The nail side of a robot thumb needs a cover that also carries the soft pad; 500 a year.

Datum is the thumb's bending axis: z along the thumb, x from pad side to nail side, y across. The front cover meets it at x 10.5, from z 12. That seam is 22.4 mm wide at the root and 21.2 at z 59, from where it rounds off to the tip at z 71. From z 34 to 54 it curves toward the pad side, to 28°.

Inside lies a 13 mm motor on x 10.5, from z 15.7 to 44.7, its lead reaching z 48.5. A metal tongue, 8 mm wide, x 1 to 3.8, runs to z 51.5 and can take an M2.5 screw at z 48.9. Up to z 44 it has two ribs beside the motor, 12.5 mm over both, that reach x 6.6. The front cover has inner rebates for locating lips from z 19.5 to about 44, where the curve of the seam ends them, 20.15 mm over both. A rubber boot grips a neck of 10.5 mm radius about x 9.4, z 13.8 to 17. The pad plugs in 2 mm deep from z 57.5.

The pad is pushed toward the nail side with 37 N at z 60. Knocks and spray are normal.

The push on the pad tries to lift this cover off the thumb, so its fixing belongs close to the pad. One M2.5 screw at z 48.9 pulls it down on the tongue. With the root as pivot, near z 17, the screw takes 37 × 43 / 32 = 50 N.

I mould it in PC-ABS with a 1.8 mm wall, which thins to about 1 mm at the neck for the boot, and paint it. Everything opens along x, so the tool needs no slides. The half neck for the boot releases too, because the seam lies 1.1 mm beyond the neck's centre.

The screw sits in a 7.2 mm boss, its head sunk to x 6, with 2.2 mm of plastic under it. A 1.5 mm wall crosses the cover at z 50.6, just past the motor's lead. Its foot straddles the tongue with 0.05 mm a side, so side knocks do not load the screw.

Along the seam, two lips reach 1.2 mm into the front cover from z 20 to 33 and keep the edges in line. They do not seal it: left dry, the seam and the screw's hole would let spray creep to the motor and its lead. So the cover is fitted with a bead of neutral-cure silicone along both edges, from the boot at z 17 to the pad at z 57, and with some under the screw's head. I take the alkoxy type, because the oxime type can craze PC-ABS. The boot is rolled back meanwhile, so that the cover comes straight down on the wet bead and does not wipe it off. The pad goes in last, glued to both covers, and closes the end. To open the thumb again, the pad is peeled off and the bead cut.

The model, in build123d:

```python
"""Thumb back."""

import math
from bisect import bisect
from functools import cache
from itertools import accumulate
from build123d import *

RADIAL = (4, 9, 2.5)
BEARING_FLANGE, RING_EXTRA = (10.3, 0.6), 0.3
SIDE_PLAY = 0.05
CARRIER_WIDTH = 8
CHEEK, CHEEK_OFF = RADIAL[2] - BEARING_FLANGE[1], RING_EXTRA + SIDE_PLAY  # at the thumb's root: the thickness of each hinge cheek, and its gap to the part between the cheeks
BOX_GAP = CARRIER_WIDTH + 2 * CHEEK_OFF
BOX_TONGUE = (1, 3.8, 8, 51.5)
TONGUE_RIBS = (6.6, 44)
THUMB_LAP = (20, 33, 1.2, 10)
BULKHEAD = (50.6, 1.5, 7.2)
THUMB_WALL, THUMB_SEAM, THUMB_ROOT, THUMB_CENTRE = 1.8, 10.5, 12, 9.4
THUMB_ROWS = [(11, -11.2, 11.2, -1.8, 20.6, 2.1, THUMB_SEAM), (26, -11.2, 11.2, -1.6, 20.4, 2.2, THUMB_SEAM), (40, -11, 11, -0.5, 20.6, 2.3, THUMB_SEAM),
              (52, -11, 11, -0.5, 20.6, 2.3, THUMB_SEAM), (71, -10.6, 10.6, -1, 19.8, 2.3, THUMB_SEAM)]
THUMB_DOME, THUMB_BEND = 12, (34, 54, 28)  # the bend: from, to, angle
THUMB_TIE_Z = 48.9
THUMB_TIE_SEAT = 6
COLLAR_R = 10.5
COLLAR_TOP = 17.5
UPRIGHT = Plane((0, 0, 0), x_dir=(0, 0, 1), z_dir=(0, 1, 0))  # rows along z, across x, high in y
THUMBWISE = Plane((0, 0, 0), x_dir=(0, 0, 1), z_dir=(1, 0, 0))  # rows along z, across y, high in x


def sin(angle):
    return math.sin(math.radians(angle))


def cos(angle):
    return math.cos(math.radians(angle))


def tan(angle):
    return math.tan(math.radians(angle))


def facing(origin, way):
    """A place whose z points that way."""
    return Plane(origin, z_dir=way).location


def belt(*corners):
    """The face inside a belt that runs anticlockwise round circles (u, v, r); r < 0: a hollow corner, r left off: a sharp one."""
    corners = [(Vector(c[0], c[1]), c[2] if len(c) > 2 else 0) for c in corners]
    ways = [math.degrees(math.atan2((b - a).Y, (b - a).X) + math.asin((r - s) / (b - a).length)) - 90 for (a, r), (b, s) in zip(corners, corners[1:] + corners[:1])]
    edges = []
    for k, (centre, r) in enumerate(corners):
        on = lambda angle, centre=centre, r=r: centre + Vector(cos(angle), sin(angle)) * r
        if r:
            turn = (ways[k] - ways[k - 1]) % 360 - 360 * (r < 0)
            edges.append(Edge.make_three_point_arc(on(ways[k - 1]), on(ways[k - 1] + turn / 2), on(ways[k])))
        edges.append(Edge.make_line(on(ways[k]), on(ways[k], *corners[(k + 1) % len(corners)])))
    return Face(Wire(edges))


def turned(*points):
    """A solid of revolution about z from its half section (radius, z)."""
    with BuildPart() as part:
        with BuildSketch(Plane.XZ):
            with BuildLine():
                Polyline(*points, close=True)
            make_face()
        revolve(axis=Axis.Z)
    return part.part


def post(d, height, draft=1):
    """A moulded boss or core pin: d across at z = 0, growing by its draft as it rises."""
    return turned((0, 0), (d / 2, 0), (d / 2 + height * tan(draft), height), (0, height))


def section(x, y0, y1, z0, z1, n, mid, slope, side):
    """The outline across X at x: y0 to y1 wide at height mid, z0 to z1 high. n: 2 an ellipse, 6 nearly square, (above, below). Both halves lean in from mid by slope, the draft."""
    y, half, edges = (y0 + y1) / 2, (y1 - y0) / 2, []
    for high, power in zip((z1 - mid, z0 - mid), n):
        lean = min(slope * abs(high), 0.6 * half)
        turns = [k * math.pi / 400 for k in range(401)]
        rise = [abs(math.sin(t)) ** (2 / power) if 0 < k < 400 else 0 for k, t in enumerate(turns)]
        fine = [Vector(x, y + (half - lean * r) * math.copysign(abs(math.cos(t)) ** (2 / power), math.cos(t)), mid + high * r) for t, r in zip(turns, rise)]
        run = [0, *accumulate((b - a).length for a, b in zip(fine, fine[1:]))]
        spots = [(bisect(run, s := run[-1] * k / 12) - 1, s) for k in range(1, 12)]
        points = [fine[0], *(fine[i] + (fine[i + 1] - fine[i]) * ((s - run[i]) / (run[i + 1] - run[i])) for i, s in spots), fine[-1]]
        ways = [Vector(0, -lean, way * high).normalized() * (run[-1] / 12) for way in (1, -1)]
        edges.append(Edge.make_spline(points, ways, parameters=list(range(13)), scale=False))
    return Wire([edges[side < 0], Edge.make_line((x, y0, mid), (x, y1, mid))] if side else edges)


def domed(row, depth):
    """Rows that close an end over depth."""
    x, y0, y1, z0, z1, n, mid = row
    y = (y0 + y1) / 2
    return [(x + depth * (1 - math.sqrt(1 - f * f)), y + (y0 - y) * f, y + (y1 - y) * f, mid + (z0 - mid) * f, mid + (z1 - mid) * f, n, mid)
            for f in (0.12, 0.2, 0.3, 0.4, 0.5, 0.6, 0.7, 0.8, 0.87, 0.93, 0.97, 0.99, 1)]


def even(rows, count):
    """Rows at even steps, on curves that pass through the given ones and never overshoot them."""
    flat = [(*r[:5], *(r[5] if isinstance(r[5], tuple) else (r[5], r[5])), r[6]) for r in rows]
    steps = [math.hypot(b[0] - a[0], max(abs(v - u) for u, v in zip(a[1:5], b[1:5]))) for a, b in zip(flat, flat[1:])]
    rates = [[(v - u) / h for u, v in zip(a, b)] for a, b, h in zip(flat, flat[1:], steps)]
    slopes = [rates[0], *([2 * p * q / (p + q) if p * q > 0 else 0 for p, q in zip(a, b)] for a, b in zip(rates, rates[1:])), rates[-1]]
    out = []
    for i in range(count):
        s, k = i * sum(steps) / (count - 1), 0
        while k < len(steps) - 1 and s > steps[k]:
            s, k = s - steps[k], k + 1
        t, h = s / steps[k], steps[k]
        r = [(1 + 2 * t) * (1 - t) ** 2 * a + t * (1 - t) ** 2 * h * p + t * t * (3 - 2 * t) * b + t * t * (t - 1) * h * q for a, b, p, q in zip(flat[k], flat[k + 1], slopes[k], slopes[k + 1])]
        out.append((*r[:5], (r[5], r[6]), r[7]))
    return out


def laid(rows, wall=0, start=0, end=0, bend=lambda x: 0, count=24):
    """The rows of a body, or of the room a wall further in, with domes of those depths at its ends, bent in z by bend(x)."""
    if wall:
        slope = lambda k, i: (rows[min(k + 1, len(rows) - 1)][i] - rows[max(k - 1, 0)][i]) / (rows[min(k + 1, len(rows) - 1)][0] - rows[max(k - 1, 0)][0])
        rows = [(r[0], *(r[i] + wall * math.hypot(1, slope(k, i)) * (1 if i % 2 else -1) for i in range(1, 5)), *r[5:]) for k, r in enumerate(rows)]
    for way, depth in ((1, start), (-1, end)):
        first, *rest = rows[::way]
        if depth:
            rows = (domed((first[0] + way * wall, *first[1:]), way * (depth - wall)) + rest)[::way]
    return [(*r[:3], r[3] + bend(r[0]), r[4] + bend(r[0]), r[5], r[6] + bend(r[0])) for r in even(rows, count)]


def body(rows, side=0, past=0, at=UPRIGHT, draft=1.5):
    """A smooth solid through laid rows. side 1 or -1 gives only what lies above or below the seam; a room then reaches `past` beyond it."""
    near = [(rows[max(k - 1, 0)], rows[min(k + 1, len(rows) - 1)]) for k in range(len(rows))]
    steep = [min(math.hypot(1, max(abs(b[1] - a[1]), abs(b[2] - a[2])) / (b[0] - a[0])), 4) for a, b in near]
    return Solid.make_loft([at * section(*r[:6], r[6] - side * past, tan(draft) * s, side) for r, s in zip(rows, steep)])


def tongue_section(play=0):
    """The tongue with its two ribs, before it is hollowed for the motor."""
    (front, _, width, _), edge, half = BOX_TONGUE, TONGUE_RIBS[0] + play, BOX_GAP / 2 + CHEEK
    side = [(front, width / 2 + play), (front + half - width / 2, half + play), (edge, half + play)]
    return belt(*[(x, -y) for x, y in side], *side[::-1])


def thumb_bend(z):
    """How far the thumb has curved toward its pad at z."""
    start, end, angle = THUMB_BEND
    return -tan(angle) * (min(max(z - start, 0), end - start) ** 2 / (2 * (end - start)) + max(z - end, 0))


def thumb_rows(wall=0):
    return laid(THUMB_ROWS, wall, end=THUMB_DOME, bend=thumb_bend, count=28)


def thumb_collar():
    """What the root's end face and the groove for the boot take away."""
    with BuildPart() as cut:
        with Locations((THUMB_CENTRE, 0, 0)):
            add(turned((COLLAR_R + 0.3, 9), (COLLAR_R + 0.3, THUMB_ROOT + 1.2), (COLLAR_R, THUMB_ROOT + 1.8), (COLLAR_R, COLLAR_TOP - 0.5), (13, COLLAR_TOP + 1.5), (13, 9)))
        with BuildSketch(Plane.XZ):
            Polygon((-5, 9), (25, 9), (25, THUMB_ROOT + 0.25), (THUMB_SEAM, THUMB_ROOT), (-5, THUMB_ROOT + 0.25), align=None)
        extrude(amount=14, both=True)
    return cut.part


def tongue_room():
    """What the metal tongue, with its ribs, takes away from a cover."""
    front, back, width, top = BOX_TONGUE
    with BuildPart() as room:
        with Locations((front, 0, 0)):
            Box(back - front, width + 0.1, top + 0.5, align=(Align.MIN, Align.CENTER, Align.MIN))
        with BuildSketch():
            add(tongue_section(0.05))
        extrude(amount=TONGUE_RIBS[1] + 0.5)
    return room.part


def thumb_bulkhead(half, height):
    """A wall across the thumb's back, whose foot straddles the tongue."""
    z, thick, _ = BULKHEAD
    with BuildPart() as wall:
        with BuildSketch(Plane.YZ.offset(BOX_TONGUE[0] + 0.8)):
            with Locations((0, z)):
                Rectangle(2 * half, thick)
        extrude(amount=height, taper=-0.6)
    return wall.part


@cache
def make_thumb_back():
    """Carries the pad, and is screwed to the end of the tongue. Its seam and its screw's head are bedded in silicone when it is fitted."""
    (first, last, depth, half), foot = THUMB_LAP, facing((BOX_TONGUE[1], 0, THUMB_TIE_Z), (1, 0, 0))
    with BuildPart() as shell:
        add(body(thumb_rows(), side=1, at=THUMBWISE))
        add(body(thumb_rows(THUMB_WALL), side=1, past=1, at=THUMBWISE) - thumb_bulkhead(12, 18) - foot * post(7.2, 16), mode=Mode.SUBTRACT)
        add([thumb_bulkhead(BULKHEAD[2], 6.5), foot * post(7.2, 6)])
        with Locations(*[(THUMB_SEAM - depth, side * (half - 0.45), first) for side in (-1, 1)]):
            Box(depth + 2.8, 0.9, last - first, align=(Align.MIN, Align.CENTER, Align.MIN))
        add(thumb_collar(), mode=Mode.SUBTRACT)
        add(tongue_room(), mode=Mode.SUBTRACT)
        with Locations(facing((THUMB_TIE_SEAT, 0, THUMB_TIE_Z), (1, 0, 0))):
            add(post(4.8, 16), mode=Mode.SUBTRACT)
            Cylinder(1.35, 6, mode=Mode.SUBTRACT)
    return shell.part


result = make_thumb_back()
```
